This part closes the base of a restaurant robot and is also its lowest serving level. Datum: floor midway between the wheels; y rearward, z up, mm.
- Carries 10 kg; a 250 mm plate lies flat on it. Soup will be spilled.
- Below: deck plate at z 236 with M4 threads at (±118, -60) and (±122, 95); cables up to z 270; a rubber prop with its top at z 272 at (0, 24).
- Around: the white rear cover's rim at z 256, 374 wide, reaching back to y 208. A foam strip 3 thick lies between, to be squeezed to 2.
- In front the rim sweeps up to z 372 beside a column, whose own cover starts there. The column's frame passes through.
- Two depth sensors look out and 45 degrees up through panes of 38 x 12 at (±170, -12, 273).
- Removed for service with the column standing. 3,000 a year.

Dish, lid and sensor housing in one skin means a double-curved moulding. ABS, 3 mm thick, is tough enough for crockery and wipes clean.

The floor lies at z 275, so its underside meets the prop at 272 and clears the cables by 2 mm. The prop holds up the middle, and four screw wells carry the rest down to the deck plate. Round the floor a rounded crest rises to about z 295, a little less beside the sensors. The dish, about 18 mm deep there, holds more than a litre before anything runs over.

Outside the crest the skin slopes down to an edge 2 mm above the rear cover's rim, which squeezes the foam as asked. In front it climbs round the column's frame to z 372 and stays open at the top.

The wells put the screw heads deep below the floor, and their mouths, about 11 mm wide, must be closed with tight plugs before the robot serves: the dish holds soup only with them in. Without them a spill fills the wells and can seep past the screws, through the holes at their feet, onto the deck plate and its cables. Their 5.2 mm holes let M4 screws find the threads despite shrinkage. Two pockets in the shoulders hold the sensors' panes at 45 degrees.

The part in CadQuery (millimetres):

```python
"""Deck cover."""

import math
from itertools import accumulate
import cadquery as cq

WALL = 3
WAIST_TOP = 372
RIM_Z = 256
RIM_SWEEP = [(-30, RIM_Z), (-75, 259), (-116, 267.5), (-144, 289), (-159, 319), (-177, 400)]  # side view of the edge between white and dark
SIDE_EYE = (170, -12, 273)
EYE_TILT = 45
BIN_FLOOR = 275
BIN_CREST = 300
SEAL_GAP = 2
DECK_Z = 230
DECK_T = 6
DECK_TOP = DECK_Z + DECK_T
BIN_SCREWS = [(-118, -60), (118, -60), (-122, 95), (122, 95)]


def sin(degrees):
    return math.sin(math.radians(degrees))


def cos(degrees):
    return math.cos(math.radians(degrees))


def ease(value, start, end):
    """0 before start, 1 past end, and a smooth step between."""
    t = min(max((value - start) / (end - start), 0), 1)
    return t * t * (3 - 2 * t)


def oval(half, rear, n, steps=8):
    """The right rear quarter of a full-cornered oval as points towards +y. n: 2 is an ellipse, 5 nearly square."""
    points = []
    for k in range(steps + 1):
        c, s = abs(cos(90 * k / steps)), abs(sin(90 * k / steps))
        r = (c ** n + s ** n) ** (-1 / n)
        points.append((round(half * c * r, 9), rear * s * r))
    return points


def knots(points):
    return [0.0, *accumulate((b - a).Length for a, b in zip(points, points[1:]))]


def half_ring(points, spacing):
    """A spline through the points, which leaves the middle plane squarely."""
    first, last = [(points[i + 1] - points[i]).Length / (spacing[i + 1] - spacing[i]) for i in (0, -2)]
    ways = [cq.Vector(first, 0, 0), cq.Vector(-last, 0, 0)]
    return cq.Edge.makeSpline(points, tangents=ways, parameters=spacing, scale=False)


def ring(points, spacing):
    """A closed wire from its right half."""
    right = half_ring(points, spacing)
    return cq.Wire.assembleEdges([right, right.mirror("YZ")])


def hull(*bands):
    """A symmetric solid skinned through bands of half rings: smooth within a band, creased between bands."""
    spacing = knots(bands[0][0])
    right = []
    for band in bands:
        edges = [half_ring(points, spacing) for points in band]
        if len(edges) == 2:
            right.append(cq.Face.makeRuledSurface(*edges))
        else:
            right.append(cq.Solid.makeLoft([cq.Wire.assembleEdges([edge]) for edge in edges]).Faces()[0])
    ends = [cq.Face.makeFromWires(ring(points, spacing), []) for points in (bands[0][0], bands[-1][-1])]
    shell = cq.Shell.makeShell([*right, *(face.mirror("YZ") for face in right), *ends])
    return cq.Solid.makeSolid(shell).fix()


def skin(inset, *bands):
    """The hull through these bands: smooth where it shows, and from ring to ring on the hidden side of a wall."""
    return hull(*(pair for band in bands for pair in zip(band, band[1:]))) if inset else hull(*bands)


def side_of(plane, size=2000):
    """All that lies in front of a plane."""
    return cq.Workplane(plane).rect(size, size).extrude(size)


def above(z):
    return side_of(cq.Plane((0, 0, z), (1, 0, 0), (0, 0, 1)))


def below(z):
    return side_of(cq.Plane((0, 0, z), (1, 0, 0), (0, 0, -1)))


def behind(y):
    return side_of(cq.Plane((0, y, 0), (1, 0, 0), (0, 1, 0)))


UP = cq.Vector(0, 0, 1)
GATE_FLATS = {"deck": 208.2}  # small flats where the gates are cut off
WELL_D = 9
WELL_WALL = 2
LOOSE_M4 = 5.2  # in the wide covers, for the scatter of their shrinkage


def wells(screws, z, length, share=1.0, floor=2.5, d=WELL_D):
    """Screw wells whose floors bear on the seats. share: 1 gives their outside, 0 their bore."""
    r = d / 2 + WELL_WALL * share
    peg = cq.Solid.makeCone(r, r + length * math.tan(math.radians(1.5)), length)
    return (
        cq.Workplane("XY", origin=(0, 0, z + floor * (1 - share)))
        .pushPoints(screws)
        .eachpoint(lambda loc: peg.moved(loc), True)
    )


def through(screws, z, d=4.5, length=5):
    return cq.Workplane("XY", origin=(0, 0, z - 0.5)).pushPoints(screws).circle(d / 2).extrude(length)


def facing(at, yaw, tilt):
    """A plane at this point that looks out to the front, turned to the right by yaw and up by tilt."""
    return cq.Plane(at, (cos(yaw), sin(yaw), 0), (sin(yaw) * cos(tilt), -cos(yaw) * cos(tilt), sin(tilt)))


SIDE_EYES = [facing((s * SIDE_EYE[0], *SIDE_EYE[1:]), s * 90, EYE_TILT) for s in (-1, 1)]


def aperture(plane, way, size=(33, 9), depth=9):
    """A sensor's opening in a slanted wall, drawn along the pull of the mould."""
    outline = cq.Face.makeFromWires(cq.Workplane(plane).slot2D(*size).val(), [])
    return cq.Solid.extrudeLinear(outline.translate(way * -depth), way * (2 * depth))


def over_rim(rise=0.0):
    """All that lies above and behind the sweeping edge of the white covers."""
    sweep = [(y + rise * ease(z, RIM_Z, 340), z + rise * (1 - ease(z, 290, 400))) for y, z in RIM_SWEEP]
    return (
        cq.Workplane("YZ")
        .moveTo(*sweep[0])
        .threePointArc(sweep[1], sweep[2])
        .threePointArc(sweep[3], sweep[4])
        .lineTo(*sweep[5])
        .lineTo(sweep[5][0], 700)
        .lineTo(400, 700)
        .lineTo(400, sweep[0][1])
        .close()
        .extrude(400, both=True)
    )


BIN_FRONT = [((0, -180, 440), (0, -131, 420), (0, -113)), ((35, -179, 434), (30, -131, 416), (28, -113)), ((66, -176, 414), (58, -131, 404), (52, -112)),
             ((87, -171.5, 386), (80, -132, 382), (72, -109)), ((107, -165, 355), (96, -131, 356), (88, -104)), ((124.5, -156.5, 318), (108, -124, 329), (101, -96)),
             ((142.5, -143.5, 291), (120, -111, 311), (112, -86)), ((157, -128, 277), (132, -95, 303), (122, -74)), ((170, -107, 267), (144, -74, 300), (132, -59)),
             ((180.5, -76, 261), (154, -50, 299), (141, -40)), ((186.2, -38, RIM_Z + SEAL_GAP), (161, -22, 299), (147, -17))]


def bin_stations():
    rear = zip(oval(187.2, 209, 2.5), oval(163, 174, 2.5), oval(149, 160, 2.5))
    rows = BIN_FRONT + [((*e, RIM_Z + SEAL_GAP), (c[0], c[1] + 10, BIN_CREST), (f[0], f[1] + 10)) for e, c, f in rear]
    return [(cq.Vector(*e), cq.Vector(*c), cq.Vector(*f, BIN_FLOOR)) for e, c, f in rows]


def bin_rings(inset):
    """Rings from below the outer edge, over the rounded crest, to the floor."""
    ribs = []
    for edge, crest, floor in bin_stations():
        out, back = crest + (edge - crest).normalized() * 11, crest + (floor - crest).normalized() * 9
        belly = cq.Vector(edge.x, edge.y, 0).normalized() * 1.2 + UP * 0.8
        slope = [edge + (out - edge) * t + belly * (4 * t * (1 - t)) for t in (-0.25, 0.15, 0.55)]
        ribs.append([*slope, *(out * (1 - t) ** 2 + crest * (2 * t * (1 - t)) + back * (t * t) for t in (0, 0.25, 0.5, 0.75, 1)), floor])
    rings = []
    for k in range(len(ribs[0])):
        points = []
        for i, rib in enumerate(ribs):
            along = ribs[min(i + 1, len(ribs) - 1)][k] - ribs[max(i - 1, 0)][k] if 0 < i < len(ribs) - 1 else cq.Vector(1 if i == 0 else -1, 0, 0)
            inward = sum(((b - a).normalized() for a, b in zip(rib[max(k - 1, 0):k + 1], rib[max(k - 1, 0) + 1:k + 2])), cq.Vector())
            normal = along.cross(inward).normalized()
            points.append(rib[k] - ((normal + UP) * (inset / (1 + normal.z)) if k == len(rib) - 1 else normal * inset))
        rings.append(points)
    return rings


def pocket(eye, grow):
    """The recess in the dark shoulder from which a side sensor looks out and up."""
    x, y, z = eye.origin.toTuple()
    return (
        cq.Workplane(cq.Plane((x + math.copysign(4, x), y, z - 16), (0, 1, 0), (0, 0, 1)))
        .slot2D(66 + 2 * grow, 17 + 2 * grow)
        .extrude(60, taper=-11)
        .cut(side_of(cq.Plane(eye.origin - eye.zDir * grow, eye.xDir, eye.zDir * -1)))
        .cut(below(z - 7 - grow))
    )


def bin_body(inset=0.0):
    rings = bin_rings(inset)
    foot = [cq.Vector(p.x, p.y, 225 - inset) for p in rings[0]]
    body = cq.Workplane(obj=skin(inset, [foot, rings[0]], rings[:4], rings[3:8], rings[7:]))
    for eye in SIDE_EYES:
        body = body.cut(pocket(eye, inset))
    return body


cover = (
    bin_body()
    .intersect(over_rim(SEAL_GAP))
    .cut(bin_body(WALL))
    .cut(above(WAIST_TOP))
    .cut(behind(GATE_FLATS["deck"]))
    .union(wells(BIN_SCREWS, DECK_TOP, BIN_FLOOR - DECK_TOP - 1.5))
    .cut(wells(BIN_SCREWS, DECK_TOP, 45, 0))
    .cut(through(BIN_SCREWS, DECK_TOP, LOOSE_M4))
)
for eye in SIDE_EYES:
    cover = cover.cut(cq.Workplane(obj=aperture(eye, UP, depth=7)))

result = cover
```
